Design an inner electrode plate for a wafer boat. It holds six 156 mm square wafers on each face, back to back, and helps carry the boat.

From the middle of the lower edge (x along, y up):
- wafer centres: x = ±85, ±255, ±425, y = 96, turned 2.5° clockwise;
- pressed 9 mm pin bases: (−81.8, −38), (−38, −81.8), (81.8, 38) from each centre, on the turned axes;
- 6 mm tie rods: x = 0, ±170, ±340, ±510, y = 14 and 186;
- 8 mm clamping rods: x = ±556.5, ±577.5, y = 10;
- contact blocks on both faces: x = ±548 to ±586, y = 0 to 33;
- opposite pole: same x, y = 100 to 133, to be cleared by 20 mm.

At worst one end takes 36 N of weight, acting at x = 567. It works at 600 °C in plasma and is washed in acid. The boat has a tight mass limit. Yearly need: 8,000.

Mass and 8,000 pieces a year shape this plate. It is 2.3 mm graphite with only through features, so skimmed slices can be drilled, reamed and routed on a vacuum table without turning over.

Six 140 mm windows take out about 266 cm³, or 0.48 kg. The wafers overlap them by 8 mm all round and shield each other's backs. The windows are turned 2.5° with the wafers, so this land is even. Their 20 mm corner radii suit a stout cutter.

The tabs are 33 mm high to match the contact blocks. With 36 N acting 47 mm from the body, bending is at most 36 × 47 / (2.3 × 33² / 6) = 4 MPa, against 58 MPa for the graphite. A 25 mm radius joins tab and body.

The body ends at x = ±520 and so clears the opposite pole by 28 mm.

CAD program (CadQuery, mm):

```python
"""Low plate."""

import cadquery as cq

PLATE_T = 2.3
BODY_END, PLATE_H, CORNER_R = 520, 192, 6
TAB_END, TAB_R = 586, 25
POCKETS, POCKET_PITCH, TILT = 6, 170, 2.5
WINDOW, WINDOW_R = 140, 20  # cut through the inner plates
TIE_ROWS = 14, 186
WAFER = 156
PIN_HOLE, PIN_OFFSET = 9, 38
NECK_D = 7.6
BAR_W = 38
BAR_H = 33
BAR_X = TAB_END - BAR_W / 2
ROD_SPAN, ROD_IN = 21, 10
ROD_X = BAR_X - ROD_SPAN / 2, BAR_X + ROD_SPAN / 2
TIE_HOLE = 6.3
ROD_HOLE = 8.4
POCKET_AT = [
    cq.Location((((n - (POCKETS - 1) / 2) * POCKET_PITCH), PLATE_H / 2, 0), (0, 0, 1), -TILT)
    for n in range(POCKETS)
]
TIE_AT = [((n - POCKETS / 2) * POCKET_PITCH, y) for y in TIE_ROWS for n in range(POCKETS + 1)]
SEAT = (WAFER + NECK_D) / 2
PIN_AT = [
    (at * cq.Location((x, y, 0))).toTuple()[0]
    for at in POCKET_AT
    for x, y in ((-SEAT, -PIN_OFFSET), (-PIN_OFFSET, -SEAT), (SEAT, PIN_OFFSET))
]
TOP = [(BODY_END, PLATE_H, CORNER_R)]
LOW_TAB = [(TAB_END, 0, 0), (TAB_END, BAR_H, 0), (BODY_END, BAR_H, TAB_R)] + TOP

corners = LOW_TAB + [(-x, y, r) for x, y, r in reversed(LOW_TAB)]
plate = (
    cq.Workplane("XY")
    .polyline([(x, y) for x, y, _ in corners])
    .close()
    .extrude(PLATE_T / 2, both=True)
)
for x, y, r in corners:
    if r:
        plate = plate.edges(cq.selectors.NearestToPointSelector((x, y, 0))).fillet(r)

plate = (
    plate.faces(">Z")
    .workplane(origin=(0, 0, 0))
    .pushPoints(TIE_AT)
    .hole(TIE_HOLE)
    .pushPoints(PIN_AT)
    .hole(PIN_HOLE)
    .pushPoints([(end * x, ROD_IN) for end in (-1, 1) for x in ROD_X])
    .hole(ROD_HOLE)
)

window = cq.Workplane("XY").box(WINDOW, WINDOW, 2 * PLATE_T).edges("|Z").fillet(WINDOW_R)
for at in POCKET_AT:
    plate = plate.cut(cq.Workplane(obj=window.val().moved(at)))

result = plate
```
